Holds a patient's fingertip to the moving strip on the back of a powered glove.

- The strip is cloth, 24 wide, and lies along the back of the finger. Datum: the middle of its underside, at the knuckle-side edge of a plastic cap whose foot, 10 wide and 7 long, comes through the strip flush with the underside. The thumb's strip is 26.5 wide, 8.5 to one side of the foot's middle and 18 to the other, and its loop sits 3 toward the wider side.
- The loop is sewn to the strip and glued to that foot.
- A stiff or swollen fingertip up to 19 wide and 12 thick must slide in without force. A slim finger may sit loosely.
- When the glove opens the hand, the loop lifts the fingertip with up to 3 N.
- It must not press on one line of the skin or stand out sideways beyond the strip.
- Worn on bare skin for half an hour at a time.
- Five to a glove, 5,000 a year.

Skin contact and swollen fingers call for something soft that gives, so the loop is elastic tape, cut on a steel-rule die and closed into a ring. Its elastic yarn must be elastane, not natural rubber latex, to which some patients are allergic.

The tape is 14 mm wide, which spreads 3 N along the fingertip. It covers the cap's 7 mm foot and leaves as much again to sew to the strip. At 1 mm thick it stays supple.

Closed, the opening is 21 x 13 mm with round sides, so a 19 x 12 mm fingertip enters before the tape has to stretch. Outside it is 23 mm wide and stays within the 24 mm strip. On the thumb, where it is set over by 3 mm, one side comes level with the strip's edge.

The two ends meet in the middle of the flat upper side, under the strip. There the glue and stitches that fix the loop also close it, and the side toward the finger pad has no seam. The cut length is about 60 mm.

The model, in CadQuery:

```python
"""Finger loop.

The origin is the middle of the upper side at the fingertip edge, 7 beyond the brief's datum; y points up to the strip, z toward the knuckle.
"""

import cadquery as cq

FINGER_LOOP_W = 14
FINGER_LOOP_T = 1


def flat_ring(flat, radius, thick, width):
    """A band that closes on itself, with its seam in the middle of one flat."""
    inner, outer = 2 * radius, 2 * (radius + thick)
    band = (
        cq.Workplane("XY")
        .center(0, -outer / 2)
        .slot2D(flat + outer, outer)
        .slot2D(flat + inner, inner)
        .extrude(width)
    )
    seam = cq.Workplane("XY").rect(2 * 0.2, 3 * thick).extrude(width)
    return band.cut(seam)


result = flat_ring(8, 6.5, FINGER_LOOP_T, FINGER_LOOP_W)
```
